This part holds a robot's two charging contacts apart and at the right height. It stands on a 3 mm steel shelf; the datum is the middle of its foot, on the shelf's top. The shelf has 4.5 mm holes at x = ±30 mm, reached from below. The contacts are brass, with 24 mm heads and M6 shanks 33 mm long. Their axes are level, at x = ±24 mm, 27 mm up, and the heads must seat 9 mm behind the datum. On the other side each shank needs 13 mm for nuts and a cable lug. An infrared receiver sits on top, 50 mm up, with 3.4 mm holes at x = ±16 mm. The cover behind curves at 277 mm radius about a point 264 mm ahead of the datum. The dock presses 20 N on each contact. Up to 30 V DC, dry. 300 a year.

Bare contacts at 30 V on a steel shelf call for an insulator that takes threads, so I saw the block from acetal bar and drill it in a jig. No mould is needed.

- **Depth 18 mm.** The heads seat on the rear face, 9 mm behind the middle. The shank then has 15 mm left for its 13 mm of nuts and lug.
- **Width 84 mm.** This backs both heads, which reach to x = ±36 mm. The rear corners come within 0.8 mm of the cover, so it can't be wider.
- **Height 50 mm**, as the receiver asks.

The 6.2 mm cross bores clear the shanks. Two M4 threads from below are 13 mm deep and end under the bores; two M3 threads from above are 8 mm deep and end over them. The dock's 40 N at 27 mm height is 1.1 N m, about 60 N on each M4 screw.

CAD program (OpenSCAD, mm):

```openscad
// Contact block.

$fn = 96;

PLATE = 3;
BASE_T = 5;
BASE_Z = 100;
BASE_TOP = BASE_Z + BASE_T;
PITCH = [[3, 0.5], [4, 0.7], [5, 0.8], [6, 1], [8, 1.25], [10, 1.5]];
GATE_TOP = BASE_TOP + PLATE;
CONTACT_X = 24;
CONTACT_Z = 135;
CONTACT_BLOCK = [84, 18, 50];
CONTACT_SCREW_X = 30;
CONTACT_BORE = 6.2;
CONTACT_TAP = 13;
DOCK_PITCH = 32;
DOCK_TAP = 8;
eps = 0.01;

// A blind thread with its drilled run-out, down from z = 0.
module tapped(size, depth) {
    pitch = lookup(size, PITCH);
    translate([0, 0, -depth])
        cylinder(d = size, h = depth + eps);
    translate([0, 0, -depth - 3 * pitch])
        cylinder(d = size - pitch, h = depth + 3 * pitch);
}

difference() {
    translate([-CONTACT_BLOCK[0] / 2, -CONTACT_BLOCK[1] / 2, 0])
        cube(CONTACT_BLOCK);

    for (s = [-1, 1]) {
        translate([s * CONTACT_X, 0, CONTACT_Z - GATE_TOP])
            rotate([90, 0, 0])
                cylinder(d = CONTACT_BORE, h = CONTACT_BLOCK[1] + 2 * eps, center = true);
        translate([s * CONTACT_SCREW_X, 0, 0])
            rotate([180, 0, 0])
                tapped(4, CONTACT_TAP);
        translate([s * DOCK_PITCH / 2, 0, CONTACT_BLOCK[2]])
            tapped(3, DOCK_TAP);
    }
}
```
